This covers the top of a wooden fingertip on a toy hand, bridges the open gap between its two side plates and looks like a fingernail. The plates are 3 mm thick and 16 mm apart over their outer faces; measured from the middle of the fingertip, X forward, their top edges are straight from X -10 to 8, their outer faces are flat and clear from X -15 to 11, and a cross plate meets each outer face 9.3 mm below the top. A child fits it by hand and with nothing to spread, and it carries no load beyond handling; 240,000 are needed a year.

The cover has to bend round two square edges and stay there, so it is thin film: self-adhesive PET, 0.2 mm thick, cut flat on a steel-rule die.

The strip over the top is 15 mm long, from X -8 to 7, and so stays on the straight part of the edges. It folds down at both sides with an inner radius of 0.2 mm.

Most of the sticking area is in the side flaps. Each widens below the fold to about 25 mm and reaches 8 mm down the plate, which stops 1.3 mm short of the cross plate. The flaps' outer corners are rounded by 1 to 2 mm, since a sharp corner of film lifts first. The blank is symmetrical from side to side, so it has no left or right hand.

The model, in CadQuery:

```python
"""Nail. Film wrapped over the fingertip and stuck to both sides; its origin is on the sides' top edges."""

import cadquery as cq

BOARD = 3
FINGER_GAP = 10
NAIL_THICK, NAIL_FROM, NAIL_TO = 0.2, -8, 7
NAIL_SIDE = [(NAIL_FROM, 0), (-16, -3.2, 1), (-10, -7, 2), (10.5, -7, 2), (10.5, -2.5, 1), (NAIL_TO, 0)]

inside = FINGER_GAP + 2 * BOARD
outer = inside / 2 + NAIL_THICK
bend = 2 * NAIL_THICK  # outer radius; the inner one is NAIL_THICK

# Film over the fingertip, bent down at both sides
nail = (
    cq.Workplane("YZ", origin=(NAIL_FROM, 0, 0))
    .moveTo(-outer, -1)
    .vLineTo(0)
    .tangentArcPoint((bend, bend))
    .hLineTo(outer - bend)
    .tangentArcPoint((bend, -bend))
    .vLineTo(-1)
    .hLineTo(inside / 2)
    .vLineTo(0)
    .tangentArcPoint((-NAIL_THICK, NAIL_THICK))
    .hLineTo(-inside / 2 + NAIL_THICK)
    .tangentArcPoint((-NAIL_THICK, -NAIL_THICK))
    .vLineTo(-1)
    .close()
    .extrude(NAIL_TO - NAIL_FROM)
)

# Sides, with their corners rounded
corners = [(c[0], c[1] - 1, *c[2:]) for c in NAIL_SIDE]
side = (
    cq.Workplane("XZ", origin=(0, outer, 0))
    .polyline([(NAIL_FROM, 0), *[c[:2] for c in corners], (NAIL_TO, 0)])
    .close()
    .extrude(NAIL_THICK)
)
for x, z, radius in [c for c in corners if len(c) > 2]:
    corner = cq.selectors.NearestToPointSelector((x, outer - NAIL_THICK / 2, z))
    side = side.edges("|Y").edges(corner).fillet(radius)

result = nail.union(side).union(side.mirror("XZ"))
```
